An end-limit switch on a linear axis has to slide by hand along a T-slot and then stay put, and this part carries it. The slot, in an aluminium base, has a 5 mm mouth between lips 2 mm thick, and a room behind them 8.5 mm wide and 5.5 mm deep with 0.8 mm corners. From the middle of the switch, its two M3 screws sit at ±9.5 mm, its ears end at ±13 mm, and the M3 screw of a clip for the cable plug sits at 88 mm; the load is only the cable's tug, in a dry hall, and 600 are needed a year.

One nut carries both switch and plug, so they move together. It is sawn from S235 flat to 105.5 mm, and its neck is milled.

The 4.7 mm neck fills the slot's mouth and keeps the switch straight. It stands 0.2 mm proud of the base, so the switch clamps to the nut alone and its screws never lock the slide. Locking is left to an M3 set screw at 16.5 mm, just past the switch's ear where a key can reach it. It presses on the slot's floor and draws the 8 mm wide head against the lips. The head's upper edges are chamfered 0.5 mm for the slot's corners. Zinc plating suits the dry hall.

The model, in CadQuery:

```python
"""Limit nut."""

import cadquery as cq

EDGE = 0.5  # broken edges and lead-ins
TSLOT_LIP = 2
SWITCH_HOLES = 19
NUT_W, NUT_T, NUT_NECK_W, NUT_PROUD, NUT_END = 8, 6, 4.7, 0.2, 4
NUT_LOCK_DX = 16.5
PLUG_CLIP_DX = 88
SWITCH_NUT_HOLES = [-SWITCH_HOLES / 2, SWITCH_HOLES / 2, NUT_LOCK_DX]
LIMIT_NUT_HOLES = [*SWITCH_NUT_HOLES, PLUG_CLIP_DX]
holes = LIMIT_NUT_HOLES

length = holes[-1] - holes[0] + 2 * NUT_END
base = cq.Workplane("XY", origin=(holes[0] - NUT_END, 0, -NUT_T))
neck = base.box(length, NUT_NECK_W, NUT_T, centered=(False, True, False))

nut = (
    base.box(length, NUT_W, NUT_T - TSLOT_LIP - NUT_PROUD, centered=(False, True, False))
    .faces(">Z")
    .edges("|X")
    .chamfer(EDGE)
    .union(neck)
    .copyWorkplane(cq.Workplane("XY"))
    .pushPoints([(x, 0) for x in holes])
    .hole(3)
)

result = nut
```
